This piece carries a robot's wrist 450 mm ahead of its iron forearm. Measure from the forearm's end face.

The forearm offers a spigot 159.7 mm across and 6 mm high, an 8 mm dowel at the top on 99 mm radius, and twelve M12 screws on the same radius, at 29, 45 and 61 degrees in each quadrant, reaching 27 mm past the face. The wrist's face, at 450 mm, has a 160 mm bore 8 mm deep, twelve M12 threads in the same pattern and a hole for an 8 mm dowel. Those screws must go in from outside, with washers 24 mm across.

Peak loads at the forearm are 8 kN m bending and 2.6 kN m twist. Every kilogram here loads the elbow. A 17 mm cable bundle runs through and must be sealed off from the wrist by a grommet for a 56 mm hole in a 10 mm wall. 1,500 a year.

Weight at this place counts, so I use aluminium. The plain tube comes to about 3.0 dm³, 8 kg against 21 kg in iron. Sand casting with a core makes tube, flanges and inner wall in one piece.

The tube is an octagon, 164 mm across flats round a 140 mm bore, with walls of 12 mm. At 8 kN m it sees about 35 MPa, modest for A356. The flats give the screws room: a washer's inner edge lies 87 mm from the axis, and the tube's rounded corners reach 86.

At the rear a collar 46 mm thick takes threads 31 mm deep, since the screws come from the forearm. At the front a 25 mm flange has through holes, and a spigot 6 mm high centres the wrist. Both ends have a dowel hole at the top. The wall for the grommet stands 245 mm from the rear face and is cast in.

The model, in build123d:

```python
"""Extender. x runs forward along the tube, with the forearm's end face at x = 650; z points up."""

from collections import namedtuple
from functools import cache
from math import acos, atan2, cos, degrees, hypot, pi, radians, sin, tan
from build123d import *

X, Y, Z, ORIGIN = Vector(1, 0, 0), Vector(0, 1, 0), Vector(0, 0, 1), Vector(0, 0, 0)
PITCH = {3: 0.5, 4: 0.7, 5: 0.8, 6: 1, 8: 1.25, 10: 1.5, 12: 1.75, 16: 2, 20: 2.5, 24: 3}
STOCK = 3  # on the machined faces of castings
LEAD_IN = 0.8  # chamfer of bores, spigots and shaft ends
RING_LEAD_IN, RING_LEAD_ANGLE = 3, 30  # depth and half angle of the cone that leads an O-ring into a bore
MILLED_PLAY = 0.26
GLANDS = {2: (2.5, 1.55), 3: (4, 2.3)}  # an O-ring's cord: width and depth of its groove, for 23% squeeze
Holes = namedtuple("Holes", "at out d depth thread sink ream pitch", defaults=(0, None, False, None))  # sink: counterbore (d, depth)
Land = namedtuple("Land", "at out r0 r1 high", defaults=(STOCK,))  # a faced ring
Bore = namedtuple("Bore", "at out d depth cored sealed", defaults=(False,))  # sealed: an O-ring slides in
Spigot = namedtuple("Spigot", "at out d high r1")  # stands on a shoulder that is faced out to r1
Rim = namedtuple("Rim", "at out circles wide")  # a joint face round an outline of circles
Groove = namedtuple("Groove", "at out path")  # for a cord of 2, along an outline or a circle (x, y, d)
Pocket = namedtuple("Pocket", "at out outline depth sealed", defaults=(False,))
Seat = namedtuple("Seat", "at out plan wide")  # of a gasket: a faced band inside an oblong
Recess = namedtuple("Recess", "at out d wide")  # a circlip's groove in a bore


def facing(at, out, x_dir=None):
    out = Vector(out)
    return Plane(Vector(at), x_dir or (X if abs(out.X) < 1e-6 else Y), out)


def polar(r, angle, centre=(0, 0)):
    return centre[0] + r * cos(radians(angle)), centre[1] + r * sin(radians(angle))


def ring(at, out, r, angles):
    """Points on a bolt circle, at the given angles or at so many even steps that straddle the axes."""
    if isinstance(angles, int):
        angles = [360 * (k + 0.5) / angles for k in range(angles)]
    return [facing(at, out).from_local_coords(polar(r, a)) for a in angles]


def corners(points):
    """An outline as (start, middle, end) of each corner, from points (x, y) or (x, y, radius)."""
    path = []
    for before, here, after in zip([points[-1], *points], points, [*points[1:], points[0]]):
        p = Vector(here[:2])
        if len(here) < 3:
            path.append((p, None, p))
            continue
        a, b = (Vector(before[:2]) - p).normalized(), (Vector(after[:2]) - p).normalized()
        half = acos(a.dot(b)) / 2
        path.append((p + a * (here[2] / tan(half)), p + (a + b).normalized() * (here[2] / sin(half) - here[2]), p + b * (here[2] / tan(half))))
    return path


def oblong(x0, x1, y0, y1, r):
    return corners([(x0, y0, r), (x1, y0, r), (x1, y1, r), (x0, y1, r)])


def belt(circles, inset=0):
    """The outline of a belt laid anticlockwise round circles (x, y, r)."""
    normals = [degrees(atan2(b[1] - a[1], b[0] - a[0]) - acos((a[2] - b[2]) / hypot(b[0] - a[0], b[1] - a[1]))) for a, b in zip(circles, [*circles[1:], circles[0]])]
    return [tuple(Vector(polar(c[2] - inset, on + (off - on) % 360 * share, c)) for share in (0, 0.5, 1)) for c, on, off in zip(circles, [normals[-1], *normals], normals)]


def dowel_seat(at, out, d=8, tight=True):
    """One dowel or diamond pin clocks each flange of the arm: tight in one piece, a push fit in the other."""
    return Holes([Vector(at)], out, d if tight else d + 0.03, d + 4, ream=True)


TUBE_END = 650
EXTENDER_FLANGE = 1075
EXTENDER_END = 1100
TUBE_FLANGE_R = 111
TUBE_BOLT_R = 99
TUBE_PILOT = 160
TUBE_FLATS = 164
TUBE_BOLT_ANGLES = [90 * k + a for k in range(4) for a in (29, 45, 61)]
COLLAR_R = 116
EXTENDER_WALL, EXTENDER_HOLE = (895, 905), 56  # the bulkhead that seals the wrist
EXTENDER_ROOM = [(0, 640), (70, 640), (70, EXTENDER_WALL[0], 8), *[(EXTENDER_HOLE / 2, x) for x in EXTENDER_WALL], (70, EXTENDER_WALL[1], 8), (70, 1050, 20), (64, 1075), (64, 1120), (0, 1120)]
EXTENDER_REAR_CUTS = [Land(X * TUBE_END, -X, 66, 120), Bore(X * TUBE_END, -X, TUBE_PILOT, 8, 140)]
EXTENDER_REAR_HOLES = Holes(ring(X * TUBE_END, X, TUBE_BOLT_R, TUBE_BOLT_ANGLES), -X, 12, 36, 31)


def flange_cuts(end):
    return [Land(X * (end + 6), X, 60, 88), Spigot(X * end, X, TUBE_PILOT - MILLED_PLAY, 6, 116)]


def flange_back(back, r0=89):
    return Land(X * back, -X, r0, 116)


def flange_dowel(x, out):
    return dowel_seat((x, 0, TUBE_BOLT_R), out, tight=out == X)


def flange_holes(back, end):
    return Holes(ring(X * end, X, TUBE_BOLT_R, TUBE_BOLT_ANGLES), X, 13.5, end - back + 5)


EXTENDER_BACK = flange_back(EXTENDER_FLANGE, 86.6)
CUT = Mode.SUBTRACT


def across(axis, at):
    """The sketch plane square to an axis: (y, z) for X, (x, z) for Y, (x, y) for Z."""
    return Plane.YZ.offset(at) if axis.X else Plane.XZ.offset(-at) if axis.Y else Plane.XY.offset(at)


def sketch(outline, plane=Plane.XY):
    """The face inside an outline, or inside a circle (x, y, d)."""
    with BuildSketch(plane) as face:
        if isinstance(outline, tuple):
            with Locations(outline[:2]):
                Circle(outline[2] / 2)
        else:
            with BuildLine():
                for (start, middle, end), following in zip(outline, [*outline[1:], outline[0]]):
                    if middle is not None:
                        ThreePointArc(start, middle, end)
                    Line(end, following[0])
            make_face()
    return face.sketch


def slab(outline, axis, start, end, edge=0, mode=Mode.ADD):
    """An outline extruded along an axis, with the edges of both ends rounded."""
    with BuildPart() as plate:
        extrude(sketch(outline, across(axis, min(start, end))), abs(end - start), dir=axis)
        if edge:
            ends = plate.faces().sort_by(Axis(ORIGIN, axis))
            fillet(ends[0].edges() + ends[-1].edges(), edge)
    add(plate.part, mode=mode)


def spun(section, axis=Z, at=ORIGIN, mode=Mode.ADD):
    """A section of points (r, height) revolved about an axis."""
    plane = facing(at, axis)
    revolve(sketch(corners(section), Plane(plane.origin, plane.x_dir, -plane.y_dir)), Axis(at, axis), mode=mode)


def rod(at, axis, d, start, end, bore=0, mode=Mode.ADD):
    spun([(bore / 2, start), (d / 2, start), (d / 2, end), (bore / 2, end)], axis, Vector(at), mode)


def octagon(flats):
    return [polar(flats / 2 / cos(pi / 8), 22.5 + 45 * k) for k in range(8)]


def hole_section(h):
    r = h.d / 2
    mouth = [(0, 0), (h.sink[0] / 2, 0), (h.sink[0] / 2, -h.sink[1]), (r, -h.sink[1])] if h.sink else [(0, 0), (r, 0)]
    if h.thread:
        core = round(h.d - (h.pitch or PITCH[h.d]), 1) / 2
        return [*mouth, (r, -h.thread), (core, -h.thread), (core, -h.depth), (0, -h.depth)]
    return [*mouth, (r, -h.depth), (0, -h.depth)]


def face_plane(f):
    """The sketch plane of a groove or pocket."""
    return Plane(f.at, across(f.out, 0).x_dir, across(f.out, 0).z_dir)


def cutters(f):
    """The solids that a land, bore, spigot, joint face, seat, groove, pocket or set of holes takes away."""
    with BuildPart() as tool:
        if isinstance(f, Land):
            rod(f.at, f.out, 2 * f.r1, 0, f.high + 0.5, 2 * f.r0)
        elif isinstance(f, Bore):
            deep, wide = (RING_LEAD_IN, RING_LEAD_IN * tan(radians(RING_LEAD_ANGLE))) if f.sealed else (LEAD_IN, LEAD_IN)
            spun([(0, 0), (f.d / 2 + wide, 0), (f.d / 2, -deep), (f.d / 2, -f.depth), (0, -f.depth)], f.out, f.at)
        elif isinstance(f, Spigot):
            spun([(f.d / 2, 0), (f.r1, 0), (f.r1, f.high), (f.d / 2 - LEAD_IN, f.high), (f.d / 2, f.high - LEAD_IN)], f.out, f.at)
        elif isinstance(f, Rim):
            extrude(sketch(belt(f.circles, -3), across(f.out, sum(f.at))), STOCK + 0.5, dir=f.out)
        elif isinstance(f, Seat):
            extrude(sketch(oblong(*f.plan), face_plane(f)), STOCK + 1.5, dir=f.out)
        elif isinstance(f, Recess):
            rod(f.at, f.out, f.d, 0, f.wide)
        elif isinstance(f, Groove):
            with BuildSketch(face_plane(f)) as band:
                offset(sketch(f.path).face(), GLANDS[2][0] / 2, mode=Mode.ADD)
                offset(sketch(f.path).face(), -GLANDS[2][0] / 2, mode=CUT)
            extrude(band.sketch, GLANDS[2][1], dir=-f.out)
        elif isinstance(f, Pocket):
            extrude(sketch(f.outline, face_plane(f._replace(at=f.at + f.out))), f.depth + 1, dir=-f.out)
            if f.sealed:
                with BuildSketch(face_plane(f)) as mouth:
                    offset(sketch(f.outline).face(), RING_LEAD_IN * tan(radians(RING_LEAD_ANGLE)), mode=Mode.ADD)
                loft([mouth.sketch, sketch(f.outline, face_plane(f._replace(at=f.at - f.out * RING_LEAD_IN)))], ruled=True)
        else:
            spun(hole_section(f))
    return [facing(p, f.out).location * tool.part.solid() for p in f.at] if isinstance(f, Holes) else tool.part.solids()


def machine(*features):
    add([solid for f in features for solid in cutters(f)], mode=CUT)


def tube_flange(back, end):
    spun([(0, back - STOCK), (TUBE_FLANGE_R, back - STOCK), (TUBE_FLANGE_R, end + STOCK), (83, end + STOCK), (83, end + 6 + STOCK), (0, end + 6 + STOCK)], X)


@cache
def extender_casting():
    with BuildPart() as tube:
        slab(corners([(*p, 30) for p in octagon(TUBE_FLATS)]), X, TUBE_END + 10, EXTENDER_FLANGE + 5)
        spun([(0, TUBE_END - STOCK), (COLLAR_R, TUBE_END - STOCK), (COLLAR_R, 696, 10), (90, 704, 12), (78, 728), (0, 728)], X)
        tube_flange(EXTENDER_FLANGE, EXTENDER_END)
        spun(EXTENDER_ROOM, X, mode=CUT)
    return tube.part


with BuildPart() as tube:
    add(extender_casting())
    machine(*EXTENDER_REAR_CUTS, *flange_cuts(EXTENDER_END), EXTENDER_BACK, flange_holes(EXTENDER_FLANGE, EXTENDER_END), EXTENDER_REAR_HOLES)
    machine(flange_dowel(TUBE_END, -X), flange_dowel(EXTENDER_END, X))

result = tube.part
```
